- Holds six rotating diodes behind an exciter and insulates them from its earthed hub. Radii are from the shaft's axis, angles from one line.
- Hub end face: Ø120 mm, four M6 threads at radius 49 mm, at 45°, 135° and so on. A Ø70 mm circlip is fitted inside these afterwards.
- Two live half-ring plates behind, radii 64–102 mm, 115 V DC. Each has M5 threads at radius 74 mm, at 32° and 148°, the second plate turned by 180°. With its diodes each weighs 0.25 kg, centred 60 mm out. A varistor is glued between them.
- Diode studs, M6, stand 3 mm out of the plates' front: radius 83 mm, at 50°, 90°, 130° and opposite.
- At these angles, radius 109 mm, 4 mm² leads pass through and need holding.
- The exciter stator, bore 242 mm, slides over everything.
- 2,250 rpm at worst; 500 a year.

An insulating disc that also bears load: GPO-3 laminate, 10 mm thick, drilled and routed from sheet.

At 2,250 rpm each plate pulls with 0.25 kg x 0.06 m x 236² = 0.83 kN. Its two M5 screws press on the laminate with 415 N / (5 x 10) = 8 MPa.

The outside is Ø236 mm, so the stator passes with 3 mm to spare all round. The bore is Ø80 mm, which leaves 5 mm round the circlip, so this can be fitted with the rectifier in place.

Six pockets, Ø9 x 5 mm, take the ends of the diodes' studs. They are blind, so 5 mm of laminate stays in front of the live metal and the plates lie flat.

Six 5.5 mm holes near the rim hold the diodes' leads against their centrifugal force. Outside them 6 mm of laminate remains.

CAD program (CadQuery, mm):

```python
"""Rectifier carrier."""

from math import cos, radians, sin
import cadquery as cq

CLEAR = {3: 3.2, 3.5: 3.7, 5: 5.5, 6: 6.6, 8: 9, 10: 11, 12: 13.5, 20: 21}  # ISO 273 clearance holes
CARRIER_SCREW_M = 6
SINK_SCREW_M = 5
CARRIER_R, CARRIER_BORE_R, CARRIER_T, CARRIER_SCREW_R, CARRIER_SCREWS = 118, 40, 10, 49, range(45, 360, 90)
DIODE_R = 83
DIODE_LEAD_R = 109
DIODE_ANGLES = (50, 90, 130)
DIODE_POCKET_D = 9
DIODE_LEAD_HOLE_D = CLEAR[SINK_SCREW_M]
SINK_SCREW_R = 74
SINK_SCREWS = (32, 148)


def polar(r, angle):
    return r * cos(radians(angle)), r * sin(radians(angle))


def bolt_circle(r, angles):
    return [polar(r, a) for a in angles]


def both_plates(angles):
    return [a + half for half in (0, 180) for a in angles]


result = (
    cq.Workplane("XY")
    .circle(CARRIER_R)
    .circle(CARRIER_BORE_R)
    .extrude(CARRIER_T)
    .faces(">Z")
    .workplane(origin=(0, 0, 0))
    .pushPoints(bolt_circle(CARRIER_SCREW_R, CARRIER_SCREWS))
    .hole(CLEAR[CARRIER_SCREW_M])
    .pushPoints(bolt_circle(SINK_SCREW_R, both_plates(SINK_SCREWS)))
    .hole(CLEAR[SINK_SCREW_M])
    .pushPoints(bolt_circle(DIODE_R, both_plates(DIODE_ANGLES)))
    .hole(DIODE_POCKET_D, CARRIER_T / 2)  # room for the diodes' studs
    .pushPoints(bolt_circle(DIODE_LEAD_R, both_plates(DIODE_ANGLES)))
    .hole(DIODE_LEAD_HOLE_D)  # these hold their leads at speed
)
```
